Behind each high-pressure plunger seal of a washer pump sits a part that carries the seal's thrust into the pump's base and lines up the pump head with that base. From its seat in the base, the 24 mm counterbore is 2 mm deep there and goes on 3 mm into the head; the seat is open inside 21 mm, with a drip space below. An 11.96 mm plunger slides through the middle, and a 12 x 20 x 1 mm PTFE ring lies on the far face, pressed by water at up to 265 bar; 60,000 are needed a year, always wet.

The water loads the annulus between 12 and 20 mm: 201 mm² × 26.5 MPa = 5.3 kN. The ring passes this to a narrow seat near its rim, so it tends to dish. With a lever of about 2.9 mm, the hoop stress at the bore comes to some 140 MPa. Drawn free-cutting brass bears that, does not rust, and turns quickly in these numbers.

The height is 5 mm, to fill both counterbores. At 23.96 mm outside, it fits closely enough to act as a dowel between head and base, and 0.4 mm chamfers let it enter both.

The bore is the real choice. At 12.2 mm it leaves 0.12 mm all round the plunger. That keeps brass off the ground surface, supports the PTFE almost to its edge, and still lets leakage through to the drip space. The back is faced in a second holding.

The part in CadQuery (millimetres):

```python
"""Seal ring."""

import cadquery as cq

OUTSIDE = [(23.2, 0), (23.96, 0.4), (23.96, 4.6), (23.2, 5)]
BORE = [(12.2, 0), (12.2, 5)]


def revolved(outside, bore):
    """A round piece from its outside and its bore, both as (diameter, z) points."""
    points = [(d / 2, z) for d, z in [*outside, *bore[::-1]]]
    return cq.Workplane("XZ").polyline(points).close().revolve(360, (0, 0), (0, 1))


result = revolved(OUTSIDE, BORE)
```
